Design one half of a worm gear housing for a display robot's joints. The wheel turns about z; the halves meet at z = 0, and this one lies above.

- Wheel: 51.5 mm across, 16 wide, centred on z = 0. Its bearing, 40 x 52 x 7, sits at z 13 to 20. The driven link turns from z 24 up, and its 43.5 mm boss reaches down to the bearing.
- Worm: along y at x 32.5, 24 mm across, 28 long, centred on y = 0. Its 8 x 22 x 7 bearing sits at y -24.5 to -17.5 and takes 820 N either way. The teeth also push the worm and wheel apart with 380 N. At the servo's end the worm's 13 mm journal turns in the housing, from y 14 to 22.3; a 24 mm flange with the servo's horn and its screws follows, to y 33.6. Beyond the bearing, a 12 mm washer and a screw head reach to y -29.
- Servo: 66 x 30 body, x -17 to 49, front at y 36. Its ears rest at y 47, with screws at x -21.5 and 53.5, z 8.9.
- Lid: 6 mm spigots, 1.6 high, at (14, -28) and (-22, 24), whose spacing may be 0.2 mm out. It has 3.5 mm screws there and at (43, -29) and (12, 28.5).

Indoor use; 180 a year.

Round pockets on two crossing axes in one block suit powder printing in PA12, which needs no cores or supports.

The output bearing goes in from the wheel's side. Its bore is 52.2 mm, which leaves room for epoxy, and it ends at a 3 mm lip. The outer face is at z 23, 1 mm below the driven link. The worm's bearing lies in a pocket exactly 7 mm long, with a shoulder at each end bored to 16 mm, so the 820 N is taken in both directions and the servo's shaft is spared. The wheel runs in a 53 mm room, 0.75 mm clear all round.

The first spigot's seat is a round 6.2 mm hole and locates the lid. The second is a slot that points at the first, with 0.6 mm of travel each way. It fixes the angle and absorbs the error in spacing. The screws cut their own threads in blind pilot holes.

The part in build123d (millimetres):

```python
"""Worm case left."""

import functools
from collections import namedtuple
from build123d import *

UP = (0, 0, 1)
DOWN = (0, 0, -1)
FRONT = (0, -1, 0)
BACK = (0, 1, 0)
LEFT = (1, 0, 0)
PLAY = 0.3  # beside and round printed pieces that move
BEDDING = 0.2  # round a bearing ring, which is bedded in epoxy against a shoulder
SNUG = 0.1  # round the worm's bearing, which is held by its faces, so that it comes out again
SLOT_TRAVEL = 0.6  # each way, in the slots that take up the shrinkage between two printed pieces
PILOT = {2.2: 1.7, 2.9: 2.3, 3.5: 2.8, 4.2: 3.3}
Fix = namedtuple("Fix", "d length grip way spots")  # tapping screws: the spots lie on the joint face, way points to the heads, grip is what they pass through
Servo = namedtuple("Servo", "name length width ears ear_t pitch_x pitch_y hole up down near boss boss_h outlet spline splines seat horn web screw screw_l fix fix_l torque speed")
Horn = namedtuple("Horn", "d t hub cap circle screw screw_l")  # the stock disc with four holes on a circle
LARGE = Servo("Large", 66, 30, 83, 4, 75, 17.8, 5.5, 15, 41, 16.5, 18, 2, (3, 7, 4), 8, 17, 23, Horn(24, 2.5, 12, 1.5, 18, 2.9, 8), 3, 4, 10, 4.2, 13, 3.2, 430)
WORM_M = 2.5
WHEEL_TEETH = 18
WORM_D = 20
WHEEL_W = 16
WORM_X = (WORM_M * WHEEL_TEETH + WORM_D) / 2
WORM_HALF, WORM_JOURNAL, WORM_SERVO_Y = 14, 13, 51
WORM_BEARING, THRUST_Y, WORM_WASHER = (8, 22, 7), -17.5, (4.3, 12, 1)  # 608, held both ways, takes the worm's thrust
CASE_T = 23
BEARING_Z = 13
SHOULDER_BEARING = (40, 52, 7)
LID_FIX = Fix(3.5, 19, 9, DOWN, [(14, -28, 0), (43, -29, 0), (-22, 24, 0), (12, 28.5, 0)])
CUT = Mode.SUBTRACT


def frame(origin, z=UP, x=None):
    """A place with its z axis, and if it matters its x axis, along the given ways."""
    return Location(Plane(origin, x_dir=x, z_dir=z))


def box(x, y, z):
    """A box between two values on each axis."""
    (x0, x1), (y0, y1), (z0, z1) = sorted(x), sorted(y), sorted(z)
    return Solid.make_box(x1 - x0, y1 - y0, z1 - z0, Plane((x0, y0, z0)))


def rod(start, way, d, length):
    return Solid.make_cylinder(d / 2, length, Plane(start, z_dir=way))


def bore(start, way, d, length, lead=0.5):
    """A bore with a lead-in chamfer at its mouth."""
    outline = [(0, 0, 0), (d / 2 + lead, 0, 0), (d / 2, 0, lead), (d / 2, 0, length), (0, 0, length)]
    return Solid.revolve(Face(Wire.make_polygon(outline)), 360, Axis.Z).moved(frame(start, way))


def slot(place, d, length, lead=0):
    """A bore along z that is drawn out along x, and the lead-in chamfer at its mouth."""
    def outline(r, z):
        sides = [Edge.make_line((-SLOT_TRAVEL, s * r, z), (SLOT_TRAVEL, s * r, z)) for s in (-1, 1)]
        return Wire(sides + [Edge.make_three_point_arc((s * SLOT_TRAVEL, -r, z), (s * (SLOT_TRAVEL + r), 0, z), (s * SLOT_TRAVEL, r, z)) for s in (-1, 1)])
    mouth = [Solid.make_loft([outline(d / 2 + lead, 0), outline(d / 2 - lead, 2 * lead)], ruled=True)] if lead else []
    return [solid.moved(place) for solid in (Solid.extrude(Face(outline(d / 2, 0)), (0, 0, length)), *mouth)]


def slab(axis, span, corners, radius=0):
    """A polygon with rounded corners, drawn across the axis "x" (in y, z), "y" (in x, z) or "z" (in x, y) and extruded over the span."""
    low, high = sorted(span)
    point = {"x": lambda u, v: (low, u, v), "y": lambda u, v: (u, low, v), "z": lambda u, v: (u, v, low)}[axis]
    face = Face(Wire.make_polygon([point(*c) for c in corners]))
    face = face.fillet_2d(radius, face.vertices()) if radius else face
    return Solid.extrude(face, Vector({"x": LEFT, "y": BACK, "z": UP}[axis]) * (high - low))


def pad(axis, span, u, v, radius):
    """A rectangle with rounded corners, extruded like a slab."""
    return slab(axis, span, [(u[0], v[0]), (u[1], v[0]), (u[1], v[1]), (u[0], v[1])], radius)


def grow(*solids):
    add(list(solids), clean=False)


def cut(*solids):
    add(list(solids), mode=CUT, clean=False)


def pilots(fix):
    return [bore(p, -Vector(fix.way), PILOT[fix.d], fix.length - fix.grip + 1.5, 0.3) for p in fix.spots]


def moved(fix, place):
    return fix._replace(way=(place * Pos(fix.way)).position - place.position, spots=[(place * Pos(p)).position for p in fix.spots])


def ear_spots(servo, z=0):
    middle = servo.near - servo.length / 2
    return [(middle + x * servo.pitch_x / 2, y, z) for x in (-1, 1) for y in sorted({-servo.pitch_y / 2, servo.pitch_y / 2})]


def ear_fix(servo, under=True):
    """The screws of a servo that stands with the underside of its ears on the mount, or with their top."""
    return Fix(servo.fix, servo.fix_l, servo.ear_t, UP if under else DOWN, ear_spots(servo, 0 if under else servo.ear_t))


WORM_SERVO = frame((WORM_X, WORM_SERVO_Y, 0), FRONT, LEFT)
WORM_EARS = moved(ear_fix(LARGE, False), WORM_SERVO)


def housing_half(z):
    """The outline of both halves, with the rooms of wheel, worm, thrust bearing and servo."""
    ears_y, (_, od, wide) = WORM_SERVO_Y - LARGE.ear_t, WORM_BEARING
    on_axis = lambda y0, y1, d: rod((WORM_X, y0, 0), BACK, d, y1 - y0)
    with BuildPart() as half:
        grow(pad("z", z, (-33, 20), (-33, 33), 26), pad("z", z, (-9, 49), (-33, 42), 8), pad("z", z, (6, 49), (-35, -20), 5), pad("z", z, (-27, 20), (14, ears_y), 2), pad("z", z, (10, 58), (32, ears_y), 2))
        cut(rod((0, 0, -WHEEL_W / 2 - 1), UP, 53, BEARING_Z + WHEEL_W / 2), on_axis(-WORM_HALF - 0.5, WORM_HALF + 0.5, 26), on_axis(0, 30, WORM_JOURNAL + PLAY), on_axis(21.5, 36, 25.5))
        cut(on_axis(THRUST_Y - wide, THRUST_Y, od + SNUG), on_axis(THRUST_Y - wide - 1.5, 0, 16), on_axis(-31, 0, WORM_WASHER[1] + 1.5))
        cut(box((WORM_X + LARGE.near - LARGE.length - 0.3, WORM_X + LARGE.near + 0.3), (33.5, 60), (-15.3, 15.3) if z[1] else (-20, 20)), *pilots(WORM_EARS))
    return half.part


@functools.cache
def make_worm_case_left():
    _, od, wide = SHOULDER_BEARING
    with BuildPart() as case:
        grow(housing_half((0, CASE_T)))
        cut(bore((0, 0, BEARING_Z - 1.1), UP, od + BEDDING, wide + 1.1, 0.4), rod((0, 0, 0), UP, od - 3.5, CASE_T), *pilots(LID_FIX))
        datum, other = map(Vector, LID_FIX.spots[::2])
        cut(bore(datum, UP, 6.2, 2), *slot(frame(other, UP, datum - other), 6.2, 2, 0.5))  # the lid's first spigot locates it, and the second clocks it
    return case.part


result = make_worm_case_left()
```
